Three circuit boards in a counter-top robot need a carrier, reached through a hatch at the back. Two upright slotted posts, each 20 wide, stand 150 apart on a steel floor, and the carrier goes on their front faces. Their slots take M4 nuts at any height.

Heights are from the floor, and sideways positions from the middle, right being positive as seen from the hatch. All boards face the hatch:
- servo board, 100 x 68, holes 92 x 60, centre at 0, height 164
- computer, holes 58 x 49, centre at 22, height 66
- amplifier, two holes 20 apart in a level row, centre at -34, height 109

Each board hole gets a pressed-in standoff 4.2 mm across. The boards weigh well under 0.5 kg. There's free space up to 220 high and 40 mm ahead of the posts. We build 5 robots a year.

A flat plate does nearly all of this, so it is laser cut from 2 mm 5052 aluminium, which takes the bends without cracking. It is 170 wide, just enough to cover both posts, and 216 high.

The top and bottom edges are bent forward into 16 mm lips, away from the boards. They stiffen the sheet across the gap between the posts. The lower lip also stands on the floor, so the tray finds its own height and the slot nuts only clamp it. The inside bend radius is 2 mm, one thickness.

Four 4.5 mm holes on 150 x 170 meet the slots. Ten 4.2 mm holes take the standoffs, and all are cut in the same pass as the outline, so the board patterns need no marking out. The sheet is tumbled to take off the edges and left bare, since it stays out of sight.

The part in OpenSCAD (millimetres):

```openscad
// Electronics tray. The boards stand on its face z = 0; the lips turn away from them.
// The origin is the middle of that face, 108 above the floor; x points right as seen from the hatch, and y up.

$fn = 96;
eps = 0.01;

CLEARANCE = 4.5;  // M4
UPRIGHT_X = 75;
TRAY_SIZE = [170, 216];
TRAY_T = 2;
TRAY_LIP = 16;
TRAY_SCREWS = [2 * UPRIGHT_X, 170];
BOARD_AT = [0, 56];
BOARD_SCREWS = [92, 60];
COMPUTER_AT = [22, -42];  // Raspberry Pi 4
COMPUTER_SCREWS = [58, 49];
AMPLIFIER_AT = [-34, 1];
AMPLIFIER_SCREWS = 20;
POST_HOLE = 4.2;

function grid(size, centre = [0, 0]) =
    [for (j = [-1, 1], i = [-1, 1]) centre + [i * size[0] / 2, j * size[1] / 2]];

BOARD_POSTS = grid(BOARD_SCREWS, BOARD_AT);
COMPUTER_POSTS = grid(COMPUTER_SCREWS, COMPUTER_AT);
AMPLIFIER_POSTS = [for (side = [-1, 1]) AMPLIFIER_AT + [side * AMPLIFIER_SCREWS / 2, 0]];

// Holes down from the face z = 0.
module bore(points, d, depth) {
    for (p = points)
        translate([p[0], p[1], -depth - eps])
            cylinder(d = d, h = depth + 2 * eps);
}

module rounded_rectangle(size, r) {
    offset(r = r)
        square([size[0] - 2 * r, size[1] - 2 * r], center = true);
}

// A U of sheet, open toward +y, bent at a radius of one thickness.
module channel_section(half, high, t) {
    difference() {
        translate([0, high])
            rounded_rectangle([2 * half, 2 * high], 2 * t);
        translate([0, high])
            rounded_rectangle([2 * (half - t), 2 * (high - t)], t);
        translate([-2 * half, high])
            square([4 * half, 2 * high]);
    }
}

module tray() {
    difference() {
        translate([TRAY_SIZE[0] / 2, 0, 0])
            rotate([-90, 0, 90])
                linear_extrude(TRAY_SIZE[0])
                    channel_section(TRAY_SIZE[1] / 2, TRAY_LIP, TRAY_T);
        bore(concat(BOARD_POSTS, COMPUTER_POSTS, AMPLIFIER_POSTS), POST_HOLE, TRAY_T);
        bore(grid(TRAY_SCREWS), CLEARANCE, TRAY_T);
    }
}

tray();
```
